- Closes the back of a tailstock body and holds the feed screw lengthwise. Datum: the body's rear face.
- Body: register 31 mm, 3.5 deep, then an M30 x 1.5 thread down to 17 deep, all true to the quill's bore.
- Two flanged bushes, 12 mm outside, 7 long, with flanges 18 x 1. The front one's flange face lies 7 mm inside the datum, the rear one's 9.5 mm outside.
- The screw's collar, 18 across and 6 thick, runs on the front flange and must stand 0.5 mm clear of the cap's inner end.
- A handwheel hub turns against the rear flange.
- Rearward thrust: 500 N, up to 4,200 N.
- Comes off for service with a common hand tool.
- Yearly need: 3,000.

The cap has to put the screw on the quill's axis, so thread, register, shoulder and bush bore are turned in one chucking from 6061-T6 bar, then anodised. A single central thread replaces a ring of screws and their tapped holes.

The register is 30.97 mm, 0.03 under the body's. The spigot is 12.5 long with 7 mm of thread. Its four full turns take 4,200 N at about 14 N/mm² on the flanks.

A 19 mm recess, 6.5 deep, holds the front flange and most of the collar; 0.5 mm of collar stays outside. The flange rests on a ring from 14 to 18 mm across, about 100 mm², so the worst load gives 42 N/mm². The 12 mm bore has 1 mm chamfers at both ends to start the bushes.

The head is 38.5 across and 8.5 thick, with one 5 mm radial hole for a hook spanner.

The part in FreeCAD (millimetres):

```python
"""Rear cap."""

from math import radians, tan

import FreeCAD as App
import Part
from FreeCAD import Vector

PLAY = 0.03
EDGE, BREAK = 0.5, 0.3
HSS_POINT = 118
CAP_THREAD = 30
REGISTER_D = 31
CAP_D, CAP_T = 38.5, 8.5
SPANNER_D, SPANNER_DEPTH = 5, 2
SPIGOT_L, REGISTER_L, CAP_RELIEF_D, CAP_RELIEF_W, CAP_LEAD = 12.5, 3, 27.7, 2.5, 1
RECESS_D, RECESS_DEPTH = 19, 6.5
BUSH_D = 12
BUSH_LEAD = 1
CAP_THREAD_AT = -REGISTER_L - CAP_RELIEF_W


def point_length(d, angle):
    """Length of a drill's point."""
    return d / 2 / tan(radians(angle / 2))


r, t, register, floor = CAP_D / 2, CAP_THREAD / 2, (REGISTER_D - PLAY) / 2, RECESS_DEPTH - SPIGOT_L
profile = [(RECESS_D / 2, -SPIGOT_L), (t - CAP_LEAD, -SPIGOT_L), (t, CAP_LEAD - SPIGOT_L), (t, CAP_THREAD_AT),
           (CAP_RELIEF_D / 2, CAP_THREAD_AT), (CAP_RELIEF_D / 2, -REGISTER_L), (register - BREAK, -REGISTER_L),
           (register, BREAK - REGISTER_L), (register, 0), (r, 0), (r, CAP_T - EDGE),
           (r - EDGE, CAP_T), (BUSH_D / 2 + BUSH_LEAD, CAP_T), (BUSH_D / 2, CAP_T - BUSH_LEAD),
           (BUSH_D / 2, floor + BUSH_LEAD), (BUSH_D / 2 + BUSH_LEAD, floor), (RECESS_D / 2, floor)]
points = [Vector(x, 0, z) for x, z in profile]
cap = Part.Face(Part.makePolygon(points + points[:1])).revolve(Vector(0, 0, 0), Vector(0, 0, 1), 360)

# hole for a hook spanner
profile = [(0, -r - 1), (SPANNER_D / 2, -r - 1), (SPANNER_D / 2, SPANNER_DEPTH - r),
           (0, SPANNER_DEPTH + point_length(SPANNER_D, HSS_POINT) - r)]
points = [Vector(x, y, CAP_T / 2) for x, y in profile]
hole = Part.Face(Part.makePolygon(points + points[:1])).revolve(Vector(0, 0, CAP_T / 2), Vector(0, 1, 0), 360)
cap = cap.cut(hole)

result = cap
Part.show(result)
```
